The fork on the end of an air cylinder's rod pushes a crank with 500 N and pulls it back with 375 N, once a minute, in room air at 15 to 80 °C. Distances run from the rod's end face.
- Rod: 16 mm, with a 5/16-24 thread 12 mm deep. The screw is a low-head 5/16-24 x 15.9 mm; its head is 11.1 mm across and 4 mm high.
- Pin axis: 17.6 mm out, square to the rod. The pin runs in two plain bushes, 7.94 mm body, 4.76 mm long overall, each with a 0.8 mm flange on the inner side.
- Crank: 10.3 mm wide. It turns about the pin and reaches 6.8 mm from it towards the rod.
- Past the pin there is room for 7 mm along the rod and 7 mm to each side of its axis, measured along the crank's plane.

We build 400 a year.

Short is the aim, since there are only 7 mm past the pin. The fork is a plain block of 6061-T6, 23.2 x 13 x 23.7 mm, milled from bar, and ends 6.1 mm past the pin.

The screw goes in through the slot, and its head must not meet the crank. A counterbore 4.2 mm deep sinks it 0.2 mm below the slot's floor. That leaves 5.8 mm of metal under the head and puts 10.1 mm of thread in the rod. The floor is 7.6 mm from the pin, 0.8 mm clear of the turning crank.

The slot is 13 mm wide. Less two bush flanges, it gives the crank 1.1 mm of side play. Each cheek is 5.1 mm thick, enough for the whole bush. Beside the bores 2.5 mm remains, and the pull of 375 N over four such sections is about 7 MPa. Both bores are reamed in one pass, so that the pin runs free.

The part in CadQuery (millimetres):

```python
"""Clevis."""

import cadquery as cq

UNF516_CLEAR = 8.2
CLEVIS_W, CLEVIS_T, CLEVIS_L, FORK_W, FORK_ROOT, PIN_AT = 23.2, 13, 23.7, 13, 10, 17.6
CLEVIS_CBORE_D, CLEVIS_CBORE_DEPTH = 11.3, 4.2
EYE_D = 7.94
UP = (True, True, False)

fork = cq.Workplane("XY", origin=(0, 0, FORK_ROOT))
slot = fork.box(FORK_W, CLEVIS_T, CLEVIS_L, centered=UP)
eye = (
    cq.Workplane("YZ")
    .center(0, PIN_AT)
    .circle(EYE_D / 2)
    .extrude(CLEVIS_W, both=True)
)

clevis = (
    cq.Workplane("XY")
    .box(CLEVIS_W, CLEVIS_T, CLEVIS_L, centered=UP)
    .cut(slot)
    .copyWorkplane(fork)
    .pushPoints([(0, 0)])
    .cboreHole(UNF516_CLEAR, CLEVIS_CBORE_D, CLEVIS_CBORE_DEPTH)
    .cut(eye)
)

result = clevis
```
